- Job: the floor of a robot vacuum's dock. It guides the robot to its place and leads its dirt to a riser. 200,000 a year.
- Datum: floor, middle plane, and the point under the parked robot's centre; y runs rearward.
- The robot (4.2 kg) drives in nose first and stands nose up by 8.2°, its wheel plane 24.5 mm above the datum.
- Tyres: 70 mm diameter, x ±107 to ±127, axle at y -9, z 58.6. They must stop within 1 mm sideways.
- Front caster: a roller 15 mm wide on the middle plane, which stands at y 126, z 43.
- Side brush: its hub passes over the deck at x 95 to 119, 4 mm above the wheel plane, and the head of its screw at x 105 to 109, 2.2 mm above it.
- Rubber port seal: 30 x 16 mm opening at x -34, y -25.5.
- Sprung contacts rise to the robot at x ±35, y 116, z 51.
- Riser: 36 mm tube at x -68, y 216.
- Tower: stands at z 34, screws at x ±100, y 192 and 248. Its walls leave x ±143 behind y 141, and its back wall is at y 255.
- A front ramp meets it at y -45, z 18, and hooks under at x ±75.
- The air path sees 0.2 bar of vacuum, and clogs must be reachable.

The piece has to be ramp, guide and duct at once, so it is one ABS injection moulding with a 3 mm deck.

Rails outside the tyres start 8 mm clear and close to 1 mm. One fin per wheel, at x ±122, is hollowed to the tyre's curve and stops it. It stands 3 mm above the wheel plane, half as high as the rails, because the side brush's hub passes over it on the way in and out. The hub gets there before the rails hold the tyres, so with the robot up to 8 mm aside it reaches x 127, and would strike a 6 mm fin anywhere in the tyre's track by up to 2 mm. It passes 1 mm over the low fin, and the screw's head at least 3 mm beside it. A second fin at x 112 would catch that head by 0.8 mm with the robot only 2 mm aside. The tyre meets the fin's edge 33° ahead of its lowest point, against 8° on the ramp, so climbing it takes over three times the ramp's torque, and it stops a robot that drives in slowly. The deck is level under the parked wheels, so they don't roll back.

A mound 2 mm high with sides of 30° surrounds the seal's recess. A hump carries the front caster, and two slotted mounds on it let the contacts through.

Underneath, walls that taper from at most 1.5 mm at the deck to 1 mm at the foot form a duct 34 mm wide from port to riser. It is open at the bottom, with six screw bosses for a cover, so a clog can be cleared. Where the walls are tallest, 27 mm, 0.2 bar would bend their free feet in by almost 3 mm, so the cover must have a lip inside them that holds them. Cross ribs stiffen the deck. A collar 14 mm high takes the riser. Notches in the front wall pass over the ramp's hooks.

The model, in build123d:

```python
"""Dock base."""

import math
from functools import cache
from build123d import *

WALL = 2
DRAFT = 0.6  # degrees
BOSS, PILOT, CLEAR = 6, 2.3, 3.3  # for 2.9 tapping screws
SMALL_BOSS = 4.8
SMALL_PILOT = 1.75
PORT = (-34, -26)
PORT_SIZE = (30, 16)
CONTACT = (35, 119)
CONTACT_Z = 9.6
WHEEL_D = 70
AXLE = (-4, 35)
ARM_X = 128
TILT, PARKED_Z = 8.2, 24.5  # how the robot stands on the ramp
DOCK_X = 147
DOCK_BACK = 258
BACK_R = 40
DOCK_WALL, DOCK_FOOT = 3, 0.5
RECESS_Y = 141
RAMP_TIP = -171
RAMP_JOINT = -45
RAMP_KNEE = 25
PLATFORM_Z = 34
KERB_X = 138
TRACK_X, TRACK_PITCH = (98, 134), 14
RAMP_LUG_X, HUMP_X, HUMP_END = 75, 46, 150
GUIDE_PLAY, GUIDE_H, GUIDE_Y, GUIDE_MOUTH = 1, 6, (-43, -22, 12), 8  # rails that funnel the tyres
CHOCK_X, CHOCK_H = 122, 3  # chocks that stop them, low enough for the side brush's hub to pass
MOUND_SIZE, MOUND_H, MOUND_SLOPE = (58, 37, 13), 2, 30  # round the port
RISER = (-68, 216)
RISER_D = (36, 33)
DUCT_W = 34
DUCT_Z = 4
DUCT_SCREWS, DUCT_SCREW_Z = ((-7.5, -21), (-75, -4), (-94, 62), (-42, 62), (-94, 212), (-42, 212)), 8
FEET = ((128, -22), (122, 232))
TOWER_SCREWS = ((100, 192), (100, 248))
LEAF_W = 7
LEAF_FOOT = (78, 90)
LEAF_Z = 29


def at(r, angle, centre=(0, 0)):
    return centre[0] + r * math.cos(math.radians(angle)), centre[1] + r * math.sin(math.radians(angle))


def both(*points):
    """Points and their mirror images on the left side."""
    return [(side * p[0], *p[1:]) for p in points for side in (1, -1)]


def disc(d, centre=(0, 0)):
    with BuildSketch() as outline:
        with Locations(centre):
            Circle(d / 2)
    return outline.face()


def polygon(*corners):
    """Corners (x, y), or (x, y, radius)."""
    area = sum(a[0] * b[1] - a[1] * b[0] for a, b in zip(corners, corners[1:] + corners[:1]))
    with BuildSketch() as outline:
        Polygon(*[c[:2] for c in corners[:: 1 if area > 0 else -1]], align=None)
        for x, y, r in (c for c in corners if len(c) > 2 and c[2]):
            fillet(outline.vertices().sort_by_distance((x, y, 0))[0], r)
    return outline.face()


def rect(x0, x1, y0, y1, r=0):
    return polygon((x0, y0, r), (x1, y0, r), (x1, y1, r), (x0, y1, r))


def tile(centre, wide, long, r=0, angle=0):
    return Pos(*centre) * Rot(0, 0, angle) * rect(-wide / 2, wide / 2, -long / 2, long / 2, r)


def shape(*parts, less=(), within=None):
    """One outline out of several."""
    with BuildSketch() as outline:
        for part in parts:
            add(part)
        for part in less:
            add(part, mode=Mode.SUBTRACT)
        if within:
            add(within, mode=Mode.INTERSECT)
    return outline.faces().sort_by(SortBy.AREA)[-1]


def lobe(a, ra, b, rb):
    """Two circles and the tangents between them."""
    way = math.degrees(math.atan2(b[1] - a[1], b[0] - a[0]))
    off = math.degrees(math.acos((ra - rb) / math.dist(a, b)))
    with BuildSketch() as outline:
        with BuildLine():
            ThreePointArc(at(ra, way + off, a), at(ra, way + 180, a), at(ra, way - off, a))
            Line(at(ra, way - off, a), at(rb, way - off, b))
            ThreePointArc(at(rb, way - off, b), at(rb, way, b), at(rb, way + off, b))
            Line(at(rb, way + off, b), at(ra, way + off, a))
        make_face()
    return outline.face()


def drafted(outline, z0, z1, draft=DRAFT, on="z"):
    """A prism that has the outline at z0 and narrows toward z1. Along "x" the outline is in y and z, along "y" in x and z."""
    z0, z1 = (-z0, -z1) if on == "y" else (z0, z1)
    solid = Solid.extrude(Pos(0, 0, z0) * outline, (0, 0, z1 - z0))
    if draft:
        sides = [f for f in solid.faces() if abs(f.normal_at().Z) < 0.5]
        solid = solid.draft(sides, Plane((0, 0, z0), z_dir=(0, 0, z1 - z0)), draft)
    return {"x": Plane.YZ, "y": Plane.XZ, "z": Plane.XY}[on].location * solid


def pad(outlines, z0, z1, draft=DRAFT, on="z", mode=Mode.ADD):
    add([drafted(o, z0, z1, draft, on) for o in (outlines if isinstance(outlines, list) else [outlines])], mode=mode)


def pocket(outlines, z0, z1, draft=DRAFT, on="z"):
    """A recess with its mouth at z0 and its floor at z1."""
    pad(outlines, z0, z1, draft, on, Mode.SUBTRACT)


def posts(points, d, z0, z1, draft=DRAFT, on="z"):
    pad([disc(d, p) for p in points], z0, z1, draft, on)


def holes(points, d, z0, z1, draft=0, on="z"):
    pocket([disc(d, p) for p in points], z0, z1, draft, on)


def spun(*profile, centre=(0, 0)):
    """Corners (r, z) or (r, z, radius), revolved about an upright axis."""
    return Pos(*centre) * Solid.revolve(Plane.XZ * polygon(*profile), 360, Axis.Z)


def turned(*profile, centre=(0, 0), mode=Mode.ADD):
    add(spun(*profile, centre=centre), mode=mode)


def seat(d, mouth, floor, centre=(0, 0), lead=0.3, land=None, draft=DRAFT):
    """A bore with a lead-in chamfer; with a land, it is parallel so far from its floor and drafted from there to its mouth."""
    way = math.copysign(1, floor - mouth)
    r = d / 2 + (lean(abs(floor - mouth) - lead - land, draft) if land else 0)
    knee = [(d / 2, floor - way * land)] if land else []
    turned((0, mouth), (r + lead, mouth), (r, mouth + way * lead), *knee, (d / 2, floor), (0, floor), centre=centre, mode=Mode.SUBTRACT)


def block(x0, x1, y0, y1, z0, z1, mode=Mode.ADD):
    pad(rect(x0, x1, y0, y1), z0, z1, 0, mode=mode)


def lean(height, draft=DRAFT):
    """What a wall loses to its draft over this height."""
    return height * math.tan(math.radians(draft))


PARKED = Pos(0, 0, PARKED_Z) * Rot(TILT, 0, 0)


def world(*point):
    """A point of the parked robot."""
    return list((PARKED * Pos(*point)).position)


def wheel_plane(y):
    return PARKED_Z + y * math.tan(math.radians(TILT))


DECK_LINE = ((RAMP_TIP, 1.9), (RAMP_JOINT, wheel_plane(RAMP_JOINT)), (RAMP_KNEE, wheel_plane(RAMP_KNEE)), (RECESS_Y, PLATFORM_Z), (DOCK_BACK, PLATFORM_Z))
KERB_LINE = ((RAMP_TIP, 1.95), (-142, 8), (RAMP_JOINT, 17), (RAMP_KNEE, 25.2), (RECESS_Y, PLATFORM_Z), (DOCK_BACK, PLATFORM_Z))
DOCK_PORT = world(*PORT, -DOCK_WALL / 2)[:2]
SEAL_WALL, SEAL_FLANGE = 1.2, 5
LEAF_TIP = world(*CONTACT, CONTACT_Z)
LEAF_SCREWS = both((CONTACT[0], LEAF_FOOT[0] + 4.5))
RAMP_LUGS = both((RAMP_LUG_X, RAMP_JOINT + 9))


def ramp_surface(down):
    """All that lies under the ramp's top, or under a face so far below it."""
    under = lambda line: polygon(*[(y, z - down) for y, z in line], (DOCK_BACK, -10), (RAMP_TIP, -10))
    with BuildPart() as body:
        pad(under(DECK_LINE), -KERB_X, KERB_X, 0, "x")
        for side in (1, -1):
            pad(under(KERB_LINE), side * KERB_X, side * 160, 0, "x")
    return body.part


def ramp_room():
    with BuildPart() as room:
        add(ramp_surface(DOCK_WALL))
        block(-KERB_X + DOCK_WALL, KERB_X - DOCK_WALL, RAMP_TIP, DOCK_BACK, -10, 60, Mode.INTERSECT)
        add(ramp_surface(DOCK_WALL) & drafted(polygon(*[(y, min(z, KERB_LINE[2][1] + (y - RAMP_JOINT) * 0.117) - DOCK_WALL) for y, z in DECK_LINE[:3]], (RECESS_Y, PLATFORM_Z - DOCK_WALL), (DOCK_BACK, PLATFORM_Z - DOCK_WALL), (DOCK_BACK, -10), (RAMP_TIP, -10)), -160, 160, 0, "x"))
    return room.part


def hump(wall):
    """Carries the caster and the two contact mounds; it narrows where the side brush rests."""
    right = [(x - wall, y, 19 - wall) for x, y in ((HUMP_X, 5), (HUMP_X + 17, 90), (HUMP_X + 17, HUMP_END + 17 - wall))]
    with BuildPart() as body:
        pad(polygon(*right, *[(-x, y, r) for x, y, r in right[::-1]]), -21, -wall, 35)
        pad([tile((x, y - 5), 19 - 2 * wall, 38 - 2 * wall, 5 - wall) for x, y in both(CONTACT)], -3, 6 - wall, 12)
    return PARKED * body.part


def base_plan(inset):
    x = DOCK_X - DOCK_WALL - 1.2 - inset
    right = [(DOCK_X - 0.4 - inset, RAMP_JOINT + 0.1 + inset), (DOCK_X - 0.4 - inset, RECESS_Y - 0.2 - inset), (x, RECESS_Y - 0.2 - inset), (x, DOCK_BACK - DOCK_WALL - 0.3 - inset, BACK_R - DOCK_WALL - inset)]
    return polygon(*right, *[(-c[0], *c[1:]) for c in right[::-1]])


def duct_plan(by):
    r = DUCT_W / 2 + by
    knee = (RISER[0], 30)
    return shape(tile(DOCK_PORT, PORT_SIZE[0] + 6 + 2 * by, PORT_SIZE[1] + 6.6 + 2 * by, 6 + by), lobe((DOCK_PORT[0] - 3, DOCK_PORT[1] + 9), r - 0.5, knee, r), lobe(knee, r, RISER, r))


def port_outline(by):
    return tile((0, 0), PORT_SIZE[0] + 2 * by, PORT_SIZE[1] + 2 * by, 3 + by)


def wheel_guide(side):
    """A rail that funnels the tyre to within GUIDE_PLAY of its place, and a low fin that stops it there."""
    axle = tuple(world(0, *AXLE)[1:])
    face, (mouth, throat, end), thick = ARM_X - 1 + GUIDE_PLAY, GUIDE_Y, 2.4
    rail = [(face + GUIDE_MOUTH - 1, mouth), (face, throat), (face, end + 12), (face + thick, end + 12), (face + thick, throat + 0.5), (face + GUIDE_MOUTH - 1 + thick, mouth)]
    rise = lambda high: polygon(*[(y, wheel_plane(y) + z) for y, z in ((mouth, -1.5), (mouth + 8, high), (end + 5, high), (end + 12, -0.2), (end + 12, -1.5))])
    with BuildPart() as guide:
        for plan, high in ((polygon(*[(side * x, y) for x, y in rail]), GUIDE_H), (tile((side * CHOCK_X, end + 3), thick, 18), CHOCK_H)):
            add(drafted(plan, wheel_plane(mouth) - 2, 40) & drafted(rise(high), -DOCK_X, DOCK_X, 0, "x"))
        holes([axle], WHEEL_D + 0.4, 0, side * (face - 1), on="x")
    return guide.part


def tracks(line, first, count):
    """Grooves across both wheel tracks, each with a stud."""
    (y0, z0), (y1, z1) = line
    slope = (z1 - z0) / (y1 - y0)
    for k in range(count):
        y = first + TRACK_PITCH * k
        z = lambda dy: z0 + (y + dy - y0) * slope
        groove = polygon((y - 0.4, z(0) + 1), (y, z(0) - 0.9), (y + 10, z(10) - 0.9), (y + 10.4, z(10) + 1))
        add([drafted(groove, side * TRACK_X[0], side * TRACK_X[1], 0, "x") for side in (1, -1)], mode=Mode.SUBTRACT)
        posts(both((sum(TRACK_X) / 2, y + 5)), 2, z(5) - 1.2, z(5) - 0.15)


@cache
def make_dock_base():
    with BuildPart() as room:
        add(ramp_room())
        add(hump(DOCK_WALL))
        pad(base_plan(DOCK_WALL), 0, 60, mode=Mode.INTERSECT)
        # ribs and bosses underneath
        pocket(shape(duct_plan(WALL), less=[duct_plan(0)]), 60, DUCT_Z, 0.5)
        pocket([rect(x - 1, x + 1, RAMP_JOINT, DOCK_BACK) for x in (-112, 0, 60, 112)], 48, DUCT_Z, 0.5)
        pocket([rect(a, b, y - 1, y + 1) for y in (50, 170) for a, b in ((-150, RISER[0] - 17.6), (RISER[0] + 17.6, 150))], 48, DUCT_Z + 0.5, 0.5)
        pocket([shape(disc(15, p), less=[disc(10, p)]) for p in both(*FEET)], 40, 3)
        holes(LEAF_SCREWS, SMALL_BOSS + 0.4, 45, LEAF_Z, DRAFT)
        holes(DUCT_SCREWS, BOSS + 0.6, 45, DUCT_SCREW_Z, DRAFT)
        pad([tile(p, 7, 7) for p in ((30, 170), (0, 100))], 0, 24, 3)  # notches for the leads of the contacts
    with BuildPart() as base:
        add(ramp_surface(0))
        add(hump(0))
        pad(base_plan(0), DOCK_FOOT, 60, mode=Mode.INTERSECT)
        add(room.part, mode=Mode.SUBTRACT)
        tracks(DECK_LINE[1:3], RAMP_JOINT + 4, 2)
        _, y, z = world(0, *AXLE)
        rest = polygon((y + 4, z - WHEEL_D / 2), (y - 6, z - WHEEL_D / 2), (y - 7.4, wheel_plane(y - 7.4) - 0.2), (y + 4, wheel_plane(y + 4) - 1.5))
        add([drafted(rest, side * TRACK_X[0], side * TRACK_X[1], 0, "x") for side in (1, -1)])  # level under the parked wheels
        add([wheel_guide(side) for side in (1, -1)])
        add(PARKED * drafted(tile(PORT, *MOUND_SIZE), -0.1, MOUND_H, 90 - MOUND_SLOPE))  # low enough for the roller's guard to pass
        add(PARKED * Pos(*PORT) * drafted(port_outline(SEAL_FLANGE + 0.7), MOUND_H + 0.5, 0, 10), mode=Mode.SUBTRACT)
        pocket(tile(DOCK_PORT, PORT_SIZE[0] + 2 * SEAL_WALL, PORT_SIZE[1] + 2 * SEAL_WALL + 0.4, 3 + SEAL_WALL), 30, 12, 0)
        holes(DUCT_SCREWS, PILOT, DUCT_SCREW_Z, DUCT_SCREW_Z + 8.2)
        pocket([tile((x, LEAF_TIP[1] - 3), LEAF_W + 1.4, 20, 1) for x, _ in both(CONTACT)], 60, 42, 0)
        holes(LEAF_SCREWS, SMALL_PILOT, LEAF_Z, LEAF_Z + 6.8)
        posts([RISER], RISER_D[0] + 4.4, PLATFORM_Z, PLATFORM_Z + 14)  # socket of the riser
        seat(RISER_D[0] + 0.15, PLATFORM_Z + 14, PLATFORM_Z + 1, RISER, 0.6)
        holes([RISER], RISER_D[1] - 1, PLATFORM_Z + 1, PLATFORM_Z - 3)
        holes(both(*TOWER_SCREWS), CLEAR, PLATFORM_Z, PLATFORM_Z - 3)
        holes([(30, 215)], 10, PLATFORM_Z, PLATFORM_Z - 3)  # leads of the contacts
        pocket([rect(x - 8, x + 8, RAMP_JOINT - 1, RAMP_JOINT + 4) for x, _ in RAMP_LUGS], DOCK_FOOT, 3.2, 0)  # over the extension's lugs
    return base.part


result = make_dock_base()
```
